Design the piece that carries a one-inch glass mirror of up to 6.4 g and tilts with it by ±17.5 mrad on two axes, at up to 100 Hz, where low inertia matters; 400 are made a year. Depths are from the plane on which the mirror is bonded: four strut heads, 1.6 mm across and 1.1 mm high, end 0.3 mm below it at x ±2.15, y ±2.15, and are bonded from above before the mirror goes on; a flat spring 0.3 mm thick, with its upper face at 3.15, has a 9.5 mm bore with two keys 1.5 mm wide that reach in to 8.4 mm across at +y and -y. Between depths 1.2 and 2.4 the piece moves inside a 13 mm opening.

The mirror needs one flat face, so the top is ground after everything else is cut. The struts' heads end below it and can't lift the glass.

The piece is turned from titanium bar, which is light and grows about as little as glass when warm. It is 12 mm across, which leaves 0.5 mm to the opening; tilting moves it there by less than 0.1 mm. A recess 8.4 mm wide hollows it from below to a 1.2 mm plate, which saves inertia and makes room for the struts.

The strut holes are 2 mm wide, so 0.2 mm of epoxy round each head takes up errors of place. Heads and plate overlap by 0.9 mm.

Below, a 9.4 mm spigot centres the flat spring against a shoulder, and two slots 1.6 mm wide take its keys. These and the strut holes are cut in one set-up, so that their angles agree. There is also a 2.5 mm hole in the middle.

CAD program (build123d, mm):

```python
"""Platform. Its origin is the middle of the face that takes the mirror."""

from build123d import *

PLATFORM_TOP = 57.2
PIVOT_Z = PLATFORM_TOP - 3.3
STRUT_XY = 2.15  # the struts stand on the diagonals
STRUT_HEAD_HOLE = 2
GIMBAL_T = 0.3
GIMBAL_Z = PIVOT_Z - GIMBAL_T / 2
GIMBAL_BORE = 9.5
PLATFORM_D, PLATFORM_PLATE, PLATFORM_HOLE, PLATFORM_RECESS, PLATFORM_CHAMFER = 12, 1.2, 2.5, 8.4, 0.2
PILOT_D, PILOT_CHAMFER, KEYWAY_W = GIMBAL_BORE - 0.1, 0.1, 1.6  # two keys of the gimbal spring clock the platform
CORNERS = [(1, 1), (-1, 1), (-1, -1), (1, -1)]  # signs of x and y for the four struts
DOWN = (Align.CENTER, Align.CENTER, Align.MAX)


def turned(*outline):
    """A solid of revolution about z from its (radius, z) outline."""
    with BuildPart() as part:
        with BuildSketch(Plane.XZ):
            Polygon(*outline, align=None)
        revolve(axis=Axis.Z)
    return part.part


STRUTS = [(sx * STRUT_XY, sy * STRUT_XY) for sx, sy in CORNERS]

rim, pilot, c = PLATFORM_D / 2, PILOT_D / 2, PLATFORM_CHAMFER
shoulder, bottom = GIMBAL_Z + GIMBAL_T - PLATFORM_TOP, GIMBAL_Z - PLATFORM_TOP
with BuildPart() as platform:
    add(turned((0, 0), (0, -PLATFORM_PLATE), (PLATFORM_RECESS / 2, -PLATFORM_PLATE), (PLATFORM_RECESS / 2, bottom),
               (pilot - PILOT_CHAMFER, bottom), (pilot, bottom + PILOT_CHAMFER), (pilot, shoulder), (rim, shoulder), (rim, -c), (rim - c, 0)))
    with Locations((0, 0, shoulder)):
        Box(KEYWAY_W, PLATFORM_D, GIMBAL_T, align=DOWN, mode=Mode.SUBTRACT)
    Hole(PLATFORM_HOLE / 2)
    with Locations(*STRUTS):
        Hole(STRUT_HEAD_HOLE / 2)

result = platform.part
```
